- Turns a position sensor from a valve actuator's cam shaft; 90° of travel, almost no load.
- Datum: the shaft's top end; depths run down.
- Shaft: 7.97 mm round, with a flat 3 mm from its axis from the top down to 15.5. Below that it is fully round.
- A 24 mm dial is screwed onto the shaft's end and can hold the gear down.
- Sensor pinion: nylon, module 0.8, 17 teeth, 20° pressure angle, its teeth thinned by 0.07 mm, 24.8 mm from the shaft's axis. Its teeth end at 10.8, and its 17 mm flange has its top at 15.8. The gear must keep this pinion from rising.
- The pinion has to turn 238° for the full travel.
- Play in the mesh: 0.6° at most, measured at the shaft; none between gear and shaft.
- Screw heads lie below 18.
- Runs dry in a warm, closed case. 3000 a year.

238/90 × 17 gives 45 teeth, and at module 0.8 the centre distance is 0.8 × 62/2 = 24.8 mm, as needed. Acetal runs dry against a plastic pinion, and moulding makes teeth, web and hub together.

The teeth are thinned by 0.07 mm. With the pinion's 0.07 that is 0.14 mm on an 18 mm pitch radius, or 0.45° of play.

The bore is a D, 7.9 mm across with its flat at 2.97 mm, slightly smaller than the shaft, so it grips without play. It grips over the lower 7 mm only; above that the bore opens to 8.3 mm and slides on easily.

The gear rests where the shaft's flat begins. A 12 mm hub reaches up to 0.2 mm under the dial, which keeps it there. The 3.5 mm wide rim lies 0.3 mm over the pinion's flange and holds the pinion down. The web is thinned to 2 mm, near the hub's wall, to limit sink and warping.

The part in CadQuery (millimetres):

```python
"""Feedback gear. Its hub reaches up to the dial, whose screw keeps it on the flat.

Height 0 is the gear's underside, 15.5 below the shaft's top end, and heights run up.
CAM_SHAFT_TO and FEEDBACK_Z are the heights of that end and of the underside in the actuator.
"""

import math
import cadquery as cq

CAM_SHAFT_D = 8
CAM_SHAFT_TO = 112
CAM_SHAFT_FLAT = 3
FEEDBACK_MODULE, FEEDBACK_TEETH, FEEDBACK_BACKLASH, FEEDBACK_Z, FEEDBACK_W = 0.8, 45, 0.07, 96.5, 3.5


def polar(r, angle):
    return r * math.cos(math.radians(angle)), r * math.sin(math.radians(angle))


def turned(profile):
    """A solid of revolution through (diameter, height)."""
    points = [(d / 2, z) for d, z in profile]
    return cq.Workplane("XZ").polyline(points).close().revolve(360, (0, 0, 0), (0, 1, 0))


def peg(root, tip, d, taper):
    """A round boss or core pin between two heights, d across at its tip and wider toward its root."""
    root_d = d + 2 * abs(tip - root) * math.tan(math.radians(taper))
    return turned([(0, root), (root_d, root), (d, tip), (0, tip)])


def half_tooth(r, module, teeth, backlash):
    """Half the angle that an involute tooth of 20 degrees takes up at this radius."""
    pitch, pressure = module * teeth / 2, math.radians(20)
    involute = lambda a: math.tan(a) - a
    return math.degrees(math.pi / 2 / teeth - backlash / 2 / pitch + involute(pressure) - involute(math.acos(pitch * math.cos(pressure) / r)))


def gear_outline(module, teeth, backlash):
    """Spur teeth, one of them centred on +x. The root circle lies outside the base circle."""
    pitch = module * teeth / 2
    tip, root = pitch + module, pitch - 1.25 * module
    middle, step = (root + tip) / 2, 360 / teeth
    half = lambda r: half_tooth(r, module, teeth, backlash)
    sketch = cq.Workplane("XY").moveTo(*polar(root, -half(root)))
    for k in range(teeth):
        a = k * step
        sketch = (
            sketch
            .threePointArc(polar(middle, a - half(middle)), polar(tip, a - half(tip)))
            .threePointArc(polar(tip, a), polar(tip, a + half(tip)))
            .threePointArc(polar(middle, a + half(middle)), polar(root, a + half(root)))
            .threePointArc(polar(root, a + step / 2), polar(root, a + step - half(root)))
        )
    return sketch.close()


def d_shape(d, flat):
    """A round section with one flat, so far from the axis toward +x."""
    y = math.sqrt((d / 2) ** 2 - flat ** 2)
    return cq.Workplane("XY").moveTo(flat, y).threePointArc((-d / 2, 0), (flat, -y)).close()


hub = CAM_SHAFT_TO - FEEDBACK_Z - 0.2
result = (
    gear_outline(FEEDBACK_MODULE, FEEDBACK_TEETH, FEEDBACK_BACKLASH)
    .extrude(FEEDBACK_W)
    .cut(turned([(12.6, FEEDBACK_W), (13, 2), (29.6, 2), (30, FEEDBACK_W)]))
    .union(peg(2, hub, 12, 1))
    .cut(peg(hub, 7, CAM_SHAFT_D + 0.3, 1))
    .cut(d_shape(CAM_SHAFT_D - 0.1, CAM_SHAFT_FLAT - 0.03).extrude(7))
)
```
